On a driverless cart, this arm carries a drive wheel and its gearbox, swings about a pivot, and has a castor at its tail. Distances run rearward and up from the wheel's axis.

- Bearing housing outside, gearbox inside: 62 mm pilots, 10 and 4 mm long; six M6 on a 76 mm circle, the first level with the axis; a 6 mm dowel 38 mm up.
- Pivot: 25.04 mm pin, 160 back, between bearing blocks 24 mm apart.
- Castor pad 100 wide, 85 long, 10 thick: middle 290 back, top 40 up.
- Rubber spring, 20 mm across, over the axis; its free end is 55 up.
- Buffer, 20 mm across, 66 back, top 27 down; 3.5 mm free when level.
- Swing ±4°, ended on steel plates 42 below and 87 above.
- A frame rib crosses 215 back, top 18 down.
- Loads: wheel 2.7 kN up and 1.6 kN sideways, 75 down and 60 outboard of the arm's middle; castor 1.5 kN, up to 25 mm off its swivel axis.
- 600 a year.

Everything this arm meets lies in one upright plane, so it is a flat profile, laser-cut from 20 mm S355. That thickness leaves 2 mm to each bearing block and lets both pilots share one bore. Wheel bore and pivot bore are finished in one set-up, which keeps the axle parallel to the pivot. The dowel's hole and the six screw holes are too small for a laser in 20 mm plate: they are drilled in that set-up, and the dowel's is reamed.

Seen from the side, the wheel's full load, with the castor off the floor, goes straight up into the spring, on a level flat. A sideways push bends the arm hardest: 1,600 N × 160 mm over 37 × 20² / 6 mm³ is 104 MPa at the pivot's hole, and about 200 with the twist, against a yield of 345 at this thickness. At the castor pad, 1,500 N × 67 mm / 1,333 mm³ is 75 MPa.

A second flat meets the buffer. Two more are tilted so that they lie square on the steel plates at 4°, which spares the rubber. Behind the pivot the underside arches to 6 mm below the axis, 12 mm above the rib when level.

The part in build123d (millimetres):

```python
"""Rocker. Lies flat about the wheel's axis: x to the rear, y up."""

import math
from build123d import *

CLEAR = {3: 3.4, 4: 4.5, 5: 5.5, 6: 6.6, 8: 9}


def both(x, y):
    return [(x, y), (-x, y)]


WHEEL_D = 150
AXLE_Z = WHEEL_D / 2
ARM_T = 20
ROCKER_X = 180
PIVOT_Y = 160
ROCKER_SWING = 4
ROCKER_NOSE, ROCKER_BORE, ROCKER_BACK, ARM_BOSS, ARM_TOP, ARM_END, ROCKER_EYE = 48, 62, 34, 28, 20, 30, (105, 3, 24)
ROCKER_ARCH = (203, 223, -6)  # the underside clears the frame's rib: from, to, height
CASTOR_Y = 290
CASTOR_H = 105
CASTOR_PLATE = (100, 85, 10)
PAD_T = 10
PIN_D = 25
DOWEL_HOLE = 5.98
HOUSING_SCREWS = 76
BUFFER_H = 15
ROCKER_BUFFER_Y = 66
HEEL_STOP = (92, 112)
HORN_STOP = (24, 38)
DRIVE_SPRING_H = 32
SPRING_PLATE_T = 8
PRELOAD, HEEL_GAP = 0.3, 3.5  # on a level floor the spring is pressed by the first, and the buffer stands clear by the second
BASE_Z = 25
BASE_T = 8
FLOOR = BASE_Z + BASE_T
TRAY_Z = 170


def bolt_circle(d, count, start=0):
    return [(d / 2 * math.cos(a), d / 2 * math.sin(a)) for a in (math.radians(start + 360 * k / count) for k in range(count))]


DRIVE_SPRINGS = both(ROCKER_X, 0)


def stop_face(ends, height, swing, about=0):
    """The ends of a flat on an arm, which lies square on a plate at that height once the arm has swung so far about its pivot. It keeps the rubber beside it from being crushed."""
    return [tuple(Vector(x - about, height - AXLE_Z).rotate(Axis.Z, -swing) + Vector(about, 0))[:2] for x in ends]


def spring_face(x, half, height):
    """The ends of a level flat on an arm, so high above the floor, for a spring or a buffer."""
    return [(x + dx, height - AXLE_Z) for dx in (-half, half)]


SPRING_PLATE_Z = TRAY_Z - SPRING_PLATE_T
ROCKER_HOLES, GEARBOX_DOWEL = bolt_circle(HOUSING_SCREWS, 6), (0, HOUSING_SCREWS / 2)


def arm_end(x, pad, height):
    """The outline round a castor of that height at x: its pad, of that length, butts against a step."""
    step, seat = x - pad / 2, height + PAD_T - AXLE_Z
    return [(step - 12, seat - PAD_T), (step, seat - PAD_T), (step, seat), (x + ARM_END, seat), (x + ARM_END, seat + ARM_TOP), (step - 6, seat + ARM_TOP)]


with BuildPart() as rocker:
    with BuildSketch() as side:
        heel = spring_face(ROCKER_BUFFER_Y, 16, FLOOR + BUFFER_H + HEEL_GAP) + stop_face(HEEL_STOP, FLOOR, ROCKER_SWING, PIVOT_Y)
        horn = spring_face(DRIVE_SPRINGS[0][1], 16, SPRING_PLATE_Z - DRIVE_SPRING_H + PRELOAD) + stop_face(HORN_STOP, SPRING_PLATE_Z, -ROCKER_SWING, PIVOT_Y)
        arch = [(x, ROCKER_ARCH[2]) for x in ROCKER_ARCH[:2]]
        Polygon((0, heel[0][1]), *heel, (PIVOT_Y - ARM_BOSS, -ARM_BOSS), (PIVOT_Y + ARM_BOSS, -ARM_BOSS), *arch, *arm_end(CASTOR_Y, CASTOR_PLATE[1], CASTOR_H),
                (PIVOT_Y + ARM_BOSS, ROCKER_BACK), (ROCKER_BUFFER_Y, ROCKER_BACK), *horn[::-1], (5 - ROCKER_NOSE, ROCKER_NOSE / 3), align=None)
        Circle(ROCKER_NOSE)
        fillet([side.vertices().sort_by_distance((ROCKER_BUFFER_Y, ROCKER_BACK))[0], *side.vertices().filter_by_position(Axis.X, PIVOT_Y - ARM_BOSS, ROCKER_ARCH[1])], 15)
        Circle(ROCKER_BORE / 2, mode=Mode.SUBTRACT)
        with Locations(*ROCKER_HOLES):
            Circle(CLEAR[6] / 2, mode=Mode.SUBTRACT)
        with Locations(GEARBOX_DOWEL):
            Circle(DOWEL_HOLE / 2, mode=Mode.SUBTRACT)
        with Locations((PIVOT_Y, 0)):
            Circle(PIN_D / 2, mode=Mode.SUBTRACT)
        with Locations(ROCKER_EYE[:2]):
            Circle(ROCKER_EYE[2] / 2, mode=Mode.SUBTRACT)
    extrude(amount=ARM_T / 2, both=True)
    chamfer([e for e in rocker.edges().filter_by(GeomType.CIRCLE) if e.radius in (PIN_D / 2, ROCKER_BORE / 2)], 0.3)

result = rocker.part
```
